- Locks a tool to a robot: a toothed disc on the robot enters the ring, turns by hand and must draw the two halves together.
- Datum: the ring's axis, with z = 0 on the side that the disc's teeth bear on.
- The disc has six even teeth and is 97 mm over them. It pulls toward +z.
- The housing supports the ring on its +z side from 104 mm diameter outward. Its seat is 130.2 mm across and 3.57 mm deep, and a plate closes it.
- Two 6 mm dowels at 90 and 270 degrees on a 117 mm circle take the turning force.
- Load: 40 N m of tilt, 360 N from air pressure between the halves at its peak, and 150 N of pull as the robot accelerates.
- Locked and unlocked at every tool change, without lubrication.
- 60 needed each year.

Teeth rub on this ring at each change, so it is 42CrMo4, hardened after the outline is laser-cut and the ramps are milled. Both faces are then ground to 3.6 mm, 0.03 mm more than the seat, so that the plate clamps it.

Six lugs, 20 mm wide, reach in from 104 to 88 mm. The tilt puts 2 x 40 / (6 x 0.048) = 278 N on the worst lug, and air and acceleration add 85 N. With all of it at the lug's tip, 8 mm out, the root sees 363 x 8 / (20 x 3.6² / 6) = 67 MPa, which is low for this steel.

One half of each lug has a ramp that rises 0.8 mm over 10 mm and draws the halves together. The other half is flat, so the load has no slope to turn the disc back. The dowel holes are 6.3 mm, because the seat centres the ring.

The model, in CadQuery:

```python
"""Lock ring. The teeth of the robot half's disc turn in under its six lugs; a ramp on each draws the halves together, and the ground flat behind it holds them"""

import math
import cadquery as cq

CHANGER_BORE = 104
RING_D, RING_T, LUG_D, LUG_W, LUG_R = 130, 3.6, 88, 20, 2
RAMP_D = 98
RAMP_RISE = 0.8
DOWEL_D = 6
DOWEL_CIRCLE = 117
DOWEL_START = 90


def polar(radius, angle):
    return radius * math.cos(math.radians(angle)), radius * math.sin(math.radians(angle))


def ring_of(circle, count, start):
    return [polar(circle / 2, start + 360 * k / count) for k in range(count)]


DOWELS = ring_of(DOWEL_CIRCLE, 2, DOWEL_START)
LUG_ANGLES, RAMP_SLOPE = [DOWEL_START + 60 * k for k in range(6)], RAMP_RISE / (LUG_W / 2)

# turned so that the seam of the bore lies inside a lug
ring = (
    cq.Workplane("XY")
    .circle(RING_D / 2)
    .circle(CHANGER_BORE / 2)
    .extrude(RING_T)
    .rotate((0, 0, 0), (0, 0, 1), DOWEL_START)
)

lug_length = (CHANGER_BORE - LUG_D) / 2 + 2
lugs = (
    cq.Workplane("XY")
    .polarArray((LUG_D + lug_length) / 2, DOWEL_START, 360, 6)
    .rect(lug_length, LUG_W)
    .extrude(RING_T)
)

part = (
    ring.union(lugs)
    .edges("|Z")
    .filter(lambda e: math.hypot(e.Center().x, e.Center().y) < CHANGER_BORE / 2 + 1)
    .fillet(LUG_R)
    .faces(">Z")
    .workplane(origin=(0, 0, RING_T))
    .pushPoints(DOWELS)
    .hole(DOWEL_D + 2 * 0.15)
)

ramp = (
    cq.Workplane("YZ", origin=(RAMP_D / 2, 0, 0))
    .polyline([(0, 0), (LUG_W / 2 + 1, 0), (LUG_W / 2 + 1, RAMP_SLOPE * (LUG_W / 2 + 1))])
    .close()
    .extrude(-((RAMP_D - LUG_D) / 2 + 1))
)
for angle in LUG_ANGLES:
    part = part.cut(ramp.rotate((0, 0, 0), (0, 0, 1), angle))

result = part
```
